- Joins the two halves of a duct robot's arm and carries the camera that watches the brush.
- Datum: the camera's flat underside, at the rear end of its barrel; a runs forward along the camera, b upward.
- Camera: M3 threads in the flat at a = 13 and 23, on the middle line.
- Forearm: a sheet channel, 46.2 mm wide inside, with 1.9 mm sides. A 3 mm cheek lies outside each side.
- On each side M4 screws clamp cheek and forearm at (a, b) = (-3.5, -21.5) and (35.6, -17.6). Separate sleeves take the shear, so this part gets the clamping force, about 2.5 kN a screw.
- The brush motor's 6 mm lead, with its plug (up to 14.5 mm), passes lengthwise below the camera.
- Dusty, with vibration from the brush.

Four screws clamp the thin sheets from outside, so something stiff must fill the 46.2 mm between them and hold the threads, yet leave a way for the lead. Each screw's pull closes within the wall that it is threaded into, so the clamping doesn't squeeze the slot together. I mill an inverted channel from 6061-T6 bar: 51 mm long, 46.2 wide and 30 high, with a slot 30 mm wide and 25 deep from below. The plug passes easily.

The walls left are 8.1 mm thick. M4 x 12 screws through washers and sheets have about 6 mm of thread in them. The length leaves at least 5.4 mm from a hole's centre to the end.

The top is 5 mm thick and flat for the camera. Two 3.4 mm holes take M3 screws from inside the slot, so no screw head stands beside the camera. The block follows the camera's direction, and the arm's holes are placed to suit, so the camera's seat needs no angled cut.

The model, in CadQuery:

```python
"""Wrist block. Takes the screws that join cheeks and forearm; the camera lies on its top, z = 0."""

import math
import cadquery as cq

SHEET = 1.9
CLEAR = {2: 2.4, 3: 3.4, 4: 4.5, 5: 5.5, 6: 6.6}
BRUSH_AT = (372, 288)
ARM_Y = 25  # inner face of the cheeks
FOREARM_ANGLE = 19
WRIST_SCREWS = [(-257, 33), (-219, 43)]
CAMERA_AT = (105, 268)
CAMERA_ANGLE = 28
CAMERA_FLAT = 13.4
CAMERA_SCREWS = (13, 23)
WRIST_SPAN, WRIST_H, WRIST_CHANNEL = (-10, 41), 30, (30, 25)  # wrist block, along the camera
INNER_Y = ARM_Y - SHEET


def polar(start, length, angle):
    return start[0] + length * math.cos(math.radians(angle)), start[1] + length * math.sin(math.radians(angle))


def heading(a, b):
    return math.degrees(math.atan2(b[1] - a[1], b[0] - a[0]))


def on_forearm(u, v):
    return polar(polar(BRUSH_AT, u, FOREARM_ANGLE), v, FOREARM_ANGLE + 90)


WRIST_AT = polar(CAMERA_AT, CAMERA_FLAT, CAMERA_ANGLE - 90)
WRIST_HOLES = [polar((0, 0), math.dist(WRIST_AT, p), heading(WRIST_AT, p) - CAMERA_ANGLE) for p in (on_forearm(*s) for s in WRIST_SCREWS)]

STANDING = (True, True, False)

(a0, a1), (width, depth) = WRIST_SPAN, WRIST_CHANNEL
base = cq.Workplane("XY", origin=((a0 + a1) / 2, 0, -WRIST_H))
channel = base.box(a1 - a0, width, depth, centered=STANDING, combine=False)  # way for the brush lead

block = (
    base.box(a1 - a0, 2 * INNER_Y, WRIST_H, centered=STANDING)
    .cut(channel)
    .copyWorkplane(cq.Workplane("XZ", origin=(0, -INNER_Y, 0)))
    .pushPoints(WRIST_HOLES)
    .hole(4)
    .copyWorkplane(cq.Workplane("XY"))
    .pushPoints([(a, 0) for a in CAMERA_SCREWS])
    .hole(CLEAR[3])
)

result = block
```
